Please design the wrap that closes the top, rear and bottom of a freezer rack and joins its two end walls. Measure heights from the underside of the walls' bottom flaps and depths from the rack's front plane.

The walls' outer faces are 138 mm apart, with outside bends of 1.61 mm. Their top flaps' outer faces are at 281.58 mm and their rear flaps' at 139.54 mm. All flaps are 13 mm wide and 0.61 mm thick; top and bottom ones run from 7.5 to 137.5 mm deep. The wrap slides on endways past a wall hem that fills heights 2.5 to 279.1 mm at the front.

Boxes enter from the front and need 54 mm clear below the lowest shelf's nose, at 55.67 mm, and above the top deck, at 225.91 mm. No raw edges there. The underside slides on a freezer shelf under 36 N. It sees -90 °C, detergent and a 121 °C autoclave. We need 1,000 a year, and our brake's tightest inside radius is one thickness.

The neighbours ask for a C that laps three pairs of flaps and has safe front edges. I fold it from one laser blank of 0.46 mm 304, which stands the washing and spot welds to the flaps. The rear is 282.5 mm and the legs 140 mm, so the second leg folds up clear of the first.

It is 134.78 mm long and ends where the walls' bends begin, so it lies only on flat flap.

With an inside radius of one thickness, the front hems become teardrops 1.84 mm high. The top one folds under. The bottom must stay flat to slide, so the floor rises at 15° to its nose and folds beneath it. The nose stands about 0.8 mm above the flaps' front edges, and boxes pass over them. Both openings keep 54.29 mm, and both noses clear the wall hem by 1.1 mm.

Three welds go in each top and bottom flap and five in each rear flap, 7.5 mm in from the walls' outer faces.

The part in build123d (millimetres):

```python
"""Shell. Top, rear wall and bottom, both front edges hemmed.

z = 0 is the shell's own underside, 0.46 below the underside of the walls' bottom flaps.
y = 0 is the middle of the depth; the rack's front plane is at y = -70.
"""

from math import cos, radians, sin, tan
from build123d import *

LENGTH = 138  # over the end walls, without their hems
DEPTH = 140
HEIGHT = 282.5  # six round-nosed hems take more than flat ones, and each mouth stays 0.3 over 54
SHELVES = 4
SHEET = 0.46  # shell and shelves, 26 gauge
WALL_SHEET = 0.61  # end walls, 24 gauge, for the handle's pull
BEND_R = 1
RAMP = 15
HEM_GAP = 0.05  # springback at the cut edge
OUTER_R = BEND_R + SHEET
WALL_R = BEND_R + WALL_SHEET
HEM_H = 4 * SHEET
SLOPE = radians(RAMP)
FRONT, REAR = -DEPTH / 2, DEPTH / 2
FLAP_FRONT = FRONT + 7.5
SHELL_L = LENGTH - 2 * WALL_R
WALL_H = HEIGHT - 2 * SHEET
PITCH = (HEIGHT - HEM_H) / (SHELVES + 1)
SHELF_Z = [HEIGHT - PITCH * n for n in range(SHELVES, 0, -1)]
SPOT_D = 3
SPOT_DEPTH = 0.1
SPOT_IN = 7.5  # from the outside of a bend, room for an electrode cap of 13
SPOT_Y = (-57, 0, 57)  # the same room beside the hems
SPOT_X = LENGTH / 2 - SPOT_IN
TOP_SPOTS = [(x, y) for x in (-SPOT_X, SPOT_X) for y in SPOT_Y]
REAR_SPOTS = [(x, z - PITCH / 2) for x in (-SPOT_X, SPOT_X) for z in SHELF_Z + [HEIGHT]]
HANGING = (Align.CENTER, Align.MAX)


def teardrop(t, way):
    """A hem turned inward (1) or outward (-1): the y where it begins, and its folds (angle, leg after it)."""
    ramp = (t + t * cos(SLOPE) - HEM_GAP) / sin(SLOPE)
    return FRONT + 2 * t, [(way * 180, t), (way * RAMP, ramp)]


DECK_HEM = teardrop(SHEET, 1)
FLOOR_HEM = (FRONT + 3 * SHEET + 3 * SHEET / sin(SLOPE),
             [(RAMP, 3 * SHEET / tan(SLOPE)), (-RAMP, SHEET), (-180, SHEET + (2 * SHEET - HEM_GAP) / tan(SLOPE))])


def hem(length, t, start, folds):
    """The folded front edge of a web under z = 0; a positive angle turns down."""
    with BuildPart() as part:
        with BuildLine(Plane.YZ):
            straight = Line((FLAP_FRONT, -t / 2), (start, -t / 2))
            for angle, leg in folds:
                bend = JernArc(straight @ 1, straight % 1, 1.5 * t, angle)
                straight = Line(bend @ 1, bend @ 1 + (bend % 1) * leg)
        with BuildSketch(Plane.XZ.offset(-FLAP_FRONT)):
            Rectangle(length, t, align=HANGING)
        sweep()
    return part.part


with BuildPart() as shell:
    with BuildSketch(Plane.YZ) as section:
        with Locations((FLAP_FRONT, HEIGHT / 2)):
            Rectangle(REAR - FLAP_FRONT, HEIGHT, align=(Align.MIN, Align.CENTER))
            Rectangle(REAR - SHEET - FLAP_FRONT, WALL_H, align=(Align.MIN, Align.CENTER), mode=Mode.SUBTRACT)
        fillet(section.vertices().group_by(Axis.X)[-2], BEND_R)
        fillet(section.vertices().group_by(Axis.X)[-1], OUTER_R)
    extrude(amount=SHELL_L / 2, both=True)
    add(hem(SHELL_L, SHEET, *FLOOR_HEM), rotation=(0, 180, 0))
    with Locations((0, 0, HEIGHT)):
        add(hem(SHELL_L, SHEET, *DECK_HEM))
    with Locations([(x, y, z) for x, y in TOP_SPOTS for z in (0, HEIGHT)]):
        Cylinder(SPOT_D / 2, 2 * SPOT_DEPTH, mode=Mode.SUBTRACT)
    with Locations([(x, REAR, z) for x, z in REAR_SPOTS]):
        Cylinder(SPOT_D / 2, 2 * SPOT_DEPTH, rotation=(90, 0, 0), mode=Mode.SUBTRACT)

result = shell.part
```
